This part joins a steel capillary to a column's polymer tube in a chromatography line, and is rated at 69 bar. Both fittings screw into it on one axis, from opposite ends.

- Capillary end: 10-32 UNF screw; 40° included ferrule cone with a 2.0 mm nose. From that nose, the screw's tip lies 3 to 4 mm back and the 1.59 mm tube's end 3.3 mm ahead. Tube bore 0.25 mm.
- Column end: 1/4-28 UNF screw; flat-faced ferrule up to 5.2 mm across. The screw's tip lies 1 to 2 mm from the sealing face.
- Steel screw: 2 N·m, giving 1,660 N of thrust, of which an estimated 660 N arrives through the tube's end.
- Held by a 3/8 in spanner.
- Passage between the tubes: 0.5 µL at most.
- Length 25 mm at most.
- Wetted by salt buffers, pH 2 to 8, and ethanol; autoclaved at 121 °C.
- 2,000 a year.

The steel screw's thrust rules out plastic, and salt rules out free-machining stainless, so this is 316. Cold-drawn 3/8 in hexagon brings the spanner flats with it. Each port is turned complete in one chucking, which keeps its thread and seat on one axis.

In the coned port, a 2.0 mm nose seats 8.1 mm down and the pilot stops the tube at 11.4 mm. The flat port's floor is 6.5 mm down. Behind each thread a relief, 5.0 and 6.6 mm in diameter, lets the screw press its ferrule without jamming in part-cut thread. The larger one leaves 1.46 mm of wall.

The 1.15 mm web sees 660 / (π × 1.59 × 1.15) = 115 MPa in shear, against about 179 MPa at yield. Its 0.5 mm bore holds 0.23 µL, and is wider than the capillary's so that a small offset between the two chuckings does not cover the passage. Countersinks start both screws, and end chamfers remove the points of the hexagon.

The part in OpenSCAD (millimetres):

```openscad
// Body. Axis along z: the flat port opens at z = 0, the coned port at z = LENGTH.

$fn = 96;

INCH = 25.4;
FLATS = 3 / 8 * INCH;
CORNER_R = 0.6;  // as the bar is drawn
LENGTH = 3 / 4 * INCH;
FACE_D = 9.3;
CHAMFER_ANGLE = 30;  // from the end face
SINK_ANGLE = 90;
CONED_THREAD_D = 4.83;
CONED_SINK_D = 5.6;  // runs down to the core hole; the plain thread takes its inner half
CONED_THREAD_DEPTH = 5;
CONED_RELIEF_D = 5;  // ends the thread, so that the screw runs free down to the seat
SEAT_DEPTH = 5.9;  // where the ferrule's cone begins
SEAT_D = 3.6;  // at its mouth
CONE_ANGLE = 40;  // included
PILOT_D = 1.65;  // centres the tube
PILOT_DEPTH = 11.4;  // the tube's stop, 3.3 past a seated ferrule's nose of diameter 2
FLAT_THREAD_D = 6.35;
FLAT_SINK_D = 6.8;
FLAT_THREAD_DEPTH = 5.1;
FLAT_RELIEF_D = 6.6;  // ends the thread, so that the screw runs free down to the floor
FLOOR_DEPTH = 6.5;  // the face that the ferrule seals on
BORE_D = 0.5;  // through the web between the ports
CHAMFER_SLOPE = tan(CHAMFER_ANGLE);
SINK_SLOPE = tan(SINK_ANGLE / 2);
CONE_SLOPE = tan(CONE_ANGLE / 2);
CONE_LENGTH = (SEAT_D - PILOT_D) / 2 / CONE_SLOPE;
eps = 0.01;

module bar() {
    linear_extrude(LENGTH)
        offset(r = CORNER_R)
            circle(r = (FLATS / 2 - CORNER_R) / cos(30), $fn = 6);
}

// Cutter for the turned chamfer at z = 0
module end_chamfer() {
    drop = (FLATS - FACE_D / 2) * CHAMFER_SLOPE;
    rotate_extrude()
        polygon([
            [FACE_D / 2 - eps / CHAMFER_SLOPE, -eps],
            [FLATS, -eps],
            [FLATS, drop]
        ]);
}

// Coned port: thread, thread relief, ferrule seat and pilot, going up from z = 0
module coned_port() {
    rotate_extrude()
        polygon([
            [0, -eps],
            [CONED_SINK_D / 2 + eps * SINK_SLOPE, -eps],
            [CONED_THREAD_D / 2, (CONED_SINK_D - CONED_THREAD_D) / 2 / SINK_SLOPE],
            [CONED_THREAD_D / 2, CONED_THREAD_DEPTH],
            [CONED_RELIEF_D / 2, CONED_THREAD_DEPTH],
            [CONED_RELIEF_D / 2, SEAT_DEPTH],
            [SEAT_D / 2, SEAT_DEPTH],
            [PILOT_D / 2, SEAT_DEPTH + CONE_LENGTH],
            [PILOT_D / 2, PILOT_DEPTH],
            [0, PILOT_DEPTH]
        ]);
}

// Flat port: thread, and thread relief down to the sealing floor
module flat_port() {
    rotate_extrude()
        polygon([
            [0, -eps],
            [FLAT_SINK_D / 2 + eps * SINK_SLOPE, -eps],
            [FLAT_THREAD_D / 2, (FLAT_SINK_D - FLAT_THREAD_D) / 2 / SINK_SLOPE],
            [FLAT_THREAD_D / 2, FLAT_THREAD_DEPTH],
            [FLAT_RELIEF_D / 2, FLAT_THREAD_DEPTH],
            [FLAT_RELIEF_D / 2, FLOOR_DEPTH],
            [0, FLOOR_DEPTH]
        ]);
}

difference() {
    bar();

    // Turned chamfers at both ends
    end_chamfer();
    translate([0, 0, LENGTH]) mirror([0, 0, 1]) end_chamfer();

    translate([0, 0, LENGTH]) mirror([0, 0, 1]) coned_port();
    flat_port();

    // Bore through the web
    translate([0, 0, FLOOR_DEPTH - eps])
        cylinder(d = BORE_D, h = LENGTH - PILOT_DEPTH - FLOOR_DEPTH + 2 * eps);
}
```
